This part holds the glass of a French press upright, shows the coffee and joins the base to the handle. Measured from its lower edge, which stands on the base's floor, the glass begins at 1 mm, is 95 ±0.5 mm across, and has its spout from about 175 mm up. The floor is 1.4 mm thick at three slots, 9.5 mm wide, at 60°, 180° and 300° from the handle; the base's rim has a 99.4 mm bore and its ribs reach out to 96.1 mm across. Two steel feet, 5.4 x 6 mm, are welded on at 0°, at 23.2 and 146.6 mm, and bring in a 45 N jerk from the handle. The glass must go in and out by hand, yet stay in with 6 N pulling on it upside down. The outside is copper coloured and gets hot and wet; the yearly number is 200,000.

A rigid tube that passes a 95.5 mm glass would leave the smallest 1 mm loose, so the sleeve itself has to be the spring. It is 304 sheet, 0.76 mm thick, blanked flat, rolled to 97.8 mm, butt welded behind the handle and copper coated outside.

Four windows, 61 x 112 mm, leave struts 15.3 mm wide. Each is bowed 1.24 mm inward, so the free opening is 93.8 mm and a 95 mm glass pushes every strut back by 0.6 mm. I estimate 16 to 18 N each, which at a friction of 0.2 holds about 13 N. The range is 0.35 to 0.85 mm over the glass's tolerance; the largest glass takes the struts' edges to yield, which I accept. Window corners of 20 mm radius widen the struts towards the bands, also where the upper foot is welded.

Three lugs, 8 mm wide, go through the base's slots and are folded under its floor.

The model, in CadQuery:

```python
"""Sleeve. Formed: with its lugs folded and its struts bowed."""

from math import pi, tan
import cadquery as cq

FLOOR_Z = 2.6
GLASS_D = 95
SLEEVE_D, SLEEVE_T, SLEEVE_TOP = 97.8, 0.76, 166
SEAM_GAP = 0.1  # root gap of the butt weld behind the handle, which is planished flush
STRUTS, STRUT_W = 4, 15.3
WINDOW_Z, WINDOW_H, WINDOW_R = 40.5, 112, 20
LUGS, LUG_W, LUG_L, LUG_Z = 3, 8, 6, 1.2  # they pass through the base's floor and are folded under it
SLEEVE_BORE_R = SLEEVE_D / 2 - SLEEVE_T
BOW_L, GRIP = 108, 0.6  # the struts are leaf springs, bowed inward and drawn free: the glass pushes each back by GRIP, with 16 N
BOW = SLEEVE_BORE_R - GLASS_D / 2 + GRIP
GIRTH = pi * (SLEEVE_D - SLEEVE_T)
WINDOW_W = GIRTH / STRUTS - STRUT_W


def rolled(face, radius):
    """A cutter for a flat opening that is rolled round Z to that radius, about +X."""
    steps = [k / 8 for k in range(9)]
    edges = [edge.positions(steps) for edge in face.Edges()]
    wires = [
        cq.Wire.assembleEdges([
            cq.Edge.makeSpline([cq.Vector(x, x * tan(p.x / radius), p.y) for p in points], parameters=steps)
            for points in edges
        ])
        for x in (0.7 * radius, 1.1 * radius)
    ]
    return cq.Solid.makeLoft(wires, True)


r, height, waist = SLEEVE_D / 2, SLEEVE_TOP - FLOOR_Z, WINDOW_Z + WINDOW_H / 2 - FLOOR_Z
drop, bend = FLOOR_Z - LUG_Z + SLEEVE_T, 2 * SLEEVE_T
reach = LUG_L - drop + 2 * bend - pi / 2 * (bend - SLEEVE_T / 2)


def bowed(x, fold):
    """A ring from the lugs' tips out to the bowed wall of radius x, with its foot rounded by fold."""
    return (
        cq.Workplane("XZ")
        .moveTo(r - reach, r - x - drop)
        .lineTo(x - fold, r - x - drop)
        .tangentArcPoint((x, r - x - drop + fold), relative=False)
        .lineTo(x, waist - BOW_L / 2)
        .spline([(x - BOW, waist), (x, waist + BOW_L / 2)], tangents=[(0, 1)] * 3, includeCurrent=True)
        .lineTo(x, height)
        .lineTo(r - reach, height)
        .close()
        .revolve(360, (0, 0, 0), (0, 1, 0))
    )


sleeve = bowed(r, bend).cut(bowed(SLEEVE_BORE_R, SLEEVE_T))
sleeve = sleeve.cut(cq.Workplane().box(SLEEVE_D, SEAM_GAP, 3 * height, centered=(False, True, True)))

# all of the foot but the lugs
sleeve = sleeve.cut(
    cq.Workplane()
    .circle(SLEEVE_D)
    .polarArray(r, 180 / LUGS, 360, LUGS)
    .rect(2 * LUG_L, LUG_W)
    .extrude(-LUG_L)
)

window = (
    cq.Sketch()
    .push([(0, waist)])
    .rect(WINDOW_W, WINDOW_H)
    .reset()
    .vertices()
    .fillet(WINDOW_R)
    .reset()
    .faces()
    .val()
)
cutter = rolled(window, GIRTH / (2 * pi))
sleeve = sleeve.cut(
    cq.Workplane()
    .polarArray(0, 180 / STRUTS, 360, STRUTS)
    .eachpoint(lambda loc: cutter.moved(loc))
)

result = sleeve
```
